This post carries a robot's sensing rod and connects it electrically to a wire terminal above its mount and a sensing plate below. Heights are from the post's shoulder, which rests on the terminal.

- Rod: aluminium tube, 5 mm outside, bonded in with conductive adhesive. Its lower end is at +8 mm and its tip at +152 mm.
- Terminal: 0.8 mm thick, 5.3 mm hole.
- Mount: insulating, with a 5 mm H7 bore from -0.8 to -26.8 mm.
- Plate: 1.5 mm thick, against the mount's lower end. An M3 screw from below reaches 6 mm above the plate and must clamp plate, mount and terminal together.
- Load: 18 N sideways at the tip.
- The post must be held by a spanner while the screw is tightened.
- Indoor use, with lasting electrical contact. Four per robot, 40 a year.

The critical section is where the post enters its mount: 18 N x 153 mm = 2.75 N m. A plain 4.95 mm shank sees 231 MPa there, about half the yield of this free-cutting steel. An M5 thread in the same place, with a 4.02 mm core, would see about 430 MPa and could bend. So the shank is plain, and the thread moves to its lower end, where there is little bending.

That end has an M3 thread 7 mm deep. The shank is 26.3 mm long and stops 0.5 mm short of the plate, so the screw clamps the stack instead of bottoming on the post.

The body is 6.35 mm hexagon bar, 20 mm long, which gives spanner flats without milling. A 5.1 mm bore, 12 mm deep, takes the rod and leaves 0.6 mm of wall at the flats. Nickel plating keeps the contact faces from rusting.

The part in FreeCAD (millimetres):

```python
"""Rod post."""

import math

import FreeCAD as App
import Part
from FreeCAD import Vector

LEAD_IN = 0.3
ROD_SEAT = 12  # the rod stands this deep in its post
POST_AF = 6.35  # 1/4 inch hexagon bar
POST_L = 20
POST_BORE = 5.1
POST_MOUTH = 0.2
SHANK_D = 4.95  # plain, so that the socket's bore takes the bending
SHANK_SHORT = 0.5  # of the plate, so that the screw clamps terminal, socket and plate
SHANK_THREAD = 7  # M3
SHANK_CORE = 9
SOCKET_H = 9
SOCKET_BOSS_L = 17
LUG_T = 0.8
SHANK_L = LUG_T + SOCKET_H + SOCKET_BOSS_L - SHANK_SHORT
DOWN = Vector(0, 0, -1)


def rims(part, radius, *heights):
    """The circular edges of that radius about the z axis at those heights."""
    return [e for e in part.Edges if isinstance(e.Curve, Part.Circle) and abs(e.Curve.Radius - radius) < 1e-6 and any(abs(e.Curve.Center.z - z) < 1e-6 for z in heights)]


corner = POST_AF / 2 / math.cos(math.radians(30))
points = [Vector(corner * math.cos(math.radians(60 * i)), corner * math.sin(math.radians(60 * i)), 0) for i in range(6)]
hexagon = Part.Face(Part.makePolygon(points + points[:1]))
part = hexagon.extrude(Vector(0, 0, POST_L))
part = part.cut(Part.makeCylinder(POST_BORE / 2, ROD_SEAT, Vector(0, 0, POST_L), DOWN))
part = part.makeChamfer(POST_MOUTH, rims(part, POST_BORE / 2, POST_L))
part = part.fuse(Part.makeCylinder(SHANK_D / 2, SHANK_L, Vector(0, 0, 0), DOWN)).removeSplitter()
part = part.makeChamfer(LEAD_IN, rims(part, SHANK_D / 2, -SHANK_L))

# M3 and its core hole
end = Vector(0, 0, -SHANK_L)
part = part.cut(Part.makeCylinder(1.5, SHANK_THREAD, end))
part = part.cut(Part.makeCylinder(1.25, SHANK_CORE, end))

result = part
Part.show(result)
```
